- Covers the top and rear of an iron housing on a milling machine, against coolant and chips. It is visible and gets touched.
- Datum: the housing's axis, and its inner end face.
- Housing: 167 mm radius over the axis, then flat sides straight down. It is 202 mm long. A drip rim of 170 mm radius takes the first 3 mm of the arch.
- Rear: the base begins 238.7 mm below the axis. Front: a box ends 13.3 mm above it.
- M5 threads at 18 and 180 mm from the end face: over the arch at 0, 40 and 80 degrees to both sides of the top, and on the rear flat 78.7 and 218.7 mm below the axis.
- To stay reachable: an M12 lifting thread on top and a 13.2 mm oil plug 41.7 mm below the axis at the rear, both at 101 mm; a pipe fitting 16.2 mm across at 169 mm, 55 mm below the axis at the rear.
- 50 a year.

One sheet can follow the whole housing, from the rear foot over the top to the box in front. That leaves no lengthwise seam on top for coolant to enter. I take 304 stainless, 1.52 mm thick, which needs no paint that chips would scratch.

The blank is cut by laser with all its holes and rolled to a 167 mm inside radius. It is 199 mm wide and butts against the drip rim, which stands 1.5 mm proud and sheds water over the joint. The foot stops 2 mm above the base, and the front edge 0.2 mm above the box.

Fourteen M5 screws in 5.5 mm holes pull it onto the iron. Lifting thread and oil plug get 14 mm holes; an M12 screw's head still covers that. The pipe fitting gets 20 mm.

Face and edges are brushed, and the cut edges broken by 0.3 mm, because hands meet them.

The part in build123d (millimetres):

```python
"""Drive hood, drawn in its place on the machine.

The housing's axis runs along x at y = 0, z = 393.7; its inner end face is at x = 466, and -y is the front.
"""

from math import asin, cos, degrees, radians, sin
from build123d import *

AXIS_Z = 393.7
HALF_W = 167  # half the width of base, housings and cradle, and the radius of the housings' tops
SHEET, SHEET_BREAK = 1.52, 0.3  # the stainless covers; their cut edges are brushed off
BASE_X = 668
HOUSING_X = 466  # inner faces of pedestals and housings
HOUSING_MID = (HOUSING_X + BASE_X) / 2
CRADLE_X = 461
NOSE_Z = 340  # the platter's underside
WHEEL_U = 91
PORT_U, PORT_OFFSET = 174, 55  # air port into the gallery round the brake cylinder
CENTRES = 135
HOOD_Z = 157
RIM_W = 3
HOOD_SCREW_X, HOOD_SCREW_ANGLES, HOOD_SCREW_Z = (484, 646), (-80, -40, 0, 40, 80), (175, 315)
SIDE_PLUG_Z = 352
BOX_Z = (165, 407)
HOOD_MID = HALF_W + SHEET / 2
HOOD_SWEEP = 180 - degrees(asin((BOX_Z[1] + 0.2 - AXIS_Z) / HALF_W))  # from the rear over the top, down to the belt box
CLEAR = {3: 3.4, 4: 4.5, 5: 5.5, 6: 6.6, 8: 9, 10: 11, 12: 13.5, 16: 17.5}
FRONT = (0, -1, 0)
REAR = (0, 1, 0)
RIGHT = (1, 0, 0)
LEFT = (-1, 0, 0)
UNDER = (Align.CENTER, Align.CENTER, Align.MAX)


def spot(x, y, z, out, across=None):
    return Location(Plane((x, y, z), x_dir=across or (REAR if out[0] else RIGHT), z_dir=out))


def front(x, z, out=0):
    return spot(x, -HALF_W - out, z, FRONT)


def rear(x, z, out=0):
    return spot(x, HALF_W + out, z, REAR, LEFT)


def on_arch(x, angle):
    return Pos(x, 0, AXIS_Z) * Rot(angle, 0, 0) * Pos(0, 0, HALF_W)


def polar(r, angle):
    return r * cos(radians(angle)), r * sin(radians(angle))


def raised(places, by):
    return [p * Pos(0, 0, by) for p in places]


WORM_AT = [(CRADLE_X + WHEEL_U, AXIS_Z - CENTRES), (CENTRES, NOSE_Z - WHEEL_U)]
TOP_PLUGS = [on_arch(side * HOUSING_MID, 0) for side in (1, -1)]
TILT_OIL_PLUGS = [rear(HOUSING_MID, SIDE_PLUG_Z), spot(HOUSING_X, 120, WORM_AT[0][1] - 28, LEFT)]  # filler at the oil's level; drain, free when the cradle is tilted
LINK_PORTS = [rear(side * (CRADLE_X + PORT_U), AXIS_Z - PORT_OFFSET) for side in (1, -1)]


def hood_holes(side):
    xs = [side * x for x in HOOD_SCREW_X]
    flat = rear if side > 0 else front
    return [on_arch(x, a) for a in HOOD_SCREW_ANGLES for x in xs] + [flat(x, z) for z in HOOD_SCREW_Z for x in xs]


def along_x(shape, x0, x1, mode=Mode.ADD):
    """A sketch in (y, z), from x0 to x1."""
    extrude(Plane.YZ.offset(min(x0, x1)) * shape, abs(x1 - x0), dir=RIGHT, mode=mode)


def drill(places, d, depth):
    with Locations(*places):
        Cylinder(d / 2, depth, align=UNDER, mode=Mode.SUBTRACT)


def folded(start, heading, steps, t=SHEET):
    """Section of a sheet whose middle runs from start. A step is a straight length or (angle to the left, inside radius)."""
    with BuildSketch() as shape:
        with BuildLine():
            ends = []
            for side in (t / 2, -t / 2):
                way = heading
                first = at = Vector(start) + Vector(polar(side, way + 90))
                for step in steps:
                    if isinstance(step, tuple):
                        angle, r = step[0], (step[1] + t / 2) * (1 if step[0] > 0 else -1) - side
                        centre = at + Vector(polar(r, way + 90))
                        at = ThreePointArc(at, *(centre + Vector(polar(r, way - 90 + a)) for a in (angle / 2, angle))) @ 1
                        way += angle
                    else:
                        at = Line(at, at + Vector(polar(step, way))) @ 1
                ends.append((first, at))
            for a, b in zip(*ends):
                Line(a, b)
        make_face()
    return shape.sketch


def sheet_holes(places, d, t=SHEET):
    drill(raised(places, t + 1), d, t + 3)


def break_edges(cover, size=SHEET_BREAK):
    """Both edges of a sheet's cut outline; a size of 0 leaves them as cut."""
    if size:
        cuts = cover.faces().filter_by(lambda f: f.area < SHEET * f.outer_wire().length / 2)
        chamfer(cuts.edges().filter_by(lambda e: abs(e.length - SHEET) > 0.001), size)


edge = SHEET_BREAK

with BuildPart() as hood:
    along_x(folded((HOOD_MID, HOOD_Z), 90, [AXIS_Z - HOOD_Z, (HOOD_SWEEP, HALF_W)]), HOUSING_X + RIM_W, BASE_X)
    break_edges(hood, edge)
    sheet_holes(hood_holes(1), CLEAR[5])
    sheet_holes([TOP_PLUGS[0], TILT_OIL_PLUGS[0]], 14)
    sheet_holes(LINK_PORTS[:1], 20)

result = hood.part
```
